- Keeps a timing belt from climbing off the top of a small pulley in a robot's forearm.
- Datum: the pulley's upper face, on its axis.
- Pulley: 25 teeth, 38.65 mm over the tips, on a 25 mm post.
- Belt: 9 mm wide on an 11 mm toothed face; its back lies 1.5 mm outside the tips.
- Above: a locknut M25 x 1.5, 38 mm outside, is tightened down through this part and the pulley to preload the bearings below.
- The belt's edge may rub on it at every stroke. Dry air with some dust; no loose particles wanted.
- It must come off to change the belt.
- 300 a year.

A plain ring is enough, since the locknut already holds whatever lies on the pulley. It needs no screws of its own and lifts off with the nut.

The belt's back runs at 38.65 + 3 = 41.65 mm across. At 44 mm the ring stands 1.2 mm beyond it on each side and guides the belt's whole edge. The bore of 25.2 slips over the 25 mm post.

Stainless 304 sheet, 2.28 thick, suits both duties: the nut turns on it under load, and the belt rubs on it without a coating to wear off. It is laser cut, then tumbled, which rounds the edge that the belt touches, and passivated.

The model, in CadQuery:

```python
"""Elbow flange."""

import cadquery as cq

RING_FLANGE_T = 2.28
WHEEL = {"elbow": ("forearm", 25, 44)}
RING_FLANGE = {"elbow": (25.2, 0)}

wheel = "elbow"

inside, circle = RING_FLANGE[wheel]
result = (
    cq.Workplane("XY")
    .circle(WHEEL[wheel][2] / 2)
    .circle(inside / 2)
    .extrude(RING_FLANGE_T)
)
```
